A rig's support arm swings level about a hinge and is locked in one of three positions. The driller does this by hand, in gloves, with mud about.

Datum: the arm's upper face.

- In the arm: an upright hole of 20.5 mm, 70 deep, with a floor to stand on.
- Above it: a fixed plate from 2 to 14 mm up, with three holes of 20.5 mm, 72 mm from the hinge.
- Load: the foot, 520 mm from the hinge, slips sideways at 3 kN. That puts 21.7 kN across the gap between arm and plate.
- It is drawn straight up, and there is free room above.
- It must go in without tools and not work itself out by shaking.
- 80 a year, two to a rig.

The pin works in single shear across a 2 mm gap. At 20 mm diameter, 21.7 kN gives 69 MPa, and 90 MPa of pressure in the 12 mm plate. Mild steel would carry the shear, but not the bending. The plate pushes at half its thickness, 8 mm above the arm. That makes 174 N m, or 221 MPa, at the arm's face, and up to about 460 MPa some 20 mm down, if the pressure spreads over the hole's full 70 mm. Mild steel yields at about 235 MPa, and a bent pin can't be drawn. Blows and hard edges would soon burr it too, and a burred pin jams in its hole. So it is 42CrMo4, bent soft, then hardened and tempered, which yields at about 750 MPa.

Pin and handle are one bar, with no weld or cross hole to fail. The straight leg is 90 mm: 70 in the arm, 14 to the plate's top, and 6 to spare, so the bend never touches the hole's edge.

A 65° bend of 40 mm radius leads into a 60 mm straight end. Together they give about 105 mm to grip, and they stand clear of the plate for gloved fingers. Half a millimetre of play lets the pin drop in when dirty, and only its own weight keeps it on the floor of the hole, which is still to be tested under the hammer's shaking.

The model, in OpenSCAD:

```openscad
// Lock pin. It stands along z with its lower end on z = 0, so the arm's upper face lies at z = 70.

$fn = 192;
eps = 0.01;

LOCK_D = 20;
LOCK_LEG = 90;
LOCK_R = 40;
LOCK_ANGLE = 65;
LOCK_HANDLE = 60;

// A round rod that starts up z, bends toward +x and runs on straight.
module bent_rod(d, leg, angle, radius, handle) {
    cylinder(d = d, h = leg + eps);

    translate([radius, 0, leg]) {
        rotate([90, 0, 0])
            rotate([0, 0, 180 - angle])
                rotate_extrude(angle = angle)
                    translate([radius, 0])
                        circle(d = d);

        rotate([0, angle, 0])
            translate([-radius, 0, -eps])
                cylinder(d = d, h = handle + eps);
    }
}

module lock_pin() {
    bent_rod(LOCK_D, LOCK_LEG, LOCK_ANGLE, LOCK_R, LOCK_HANDLE);
}

lock_pin();
```
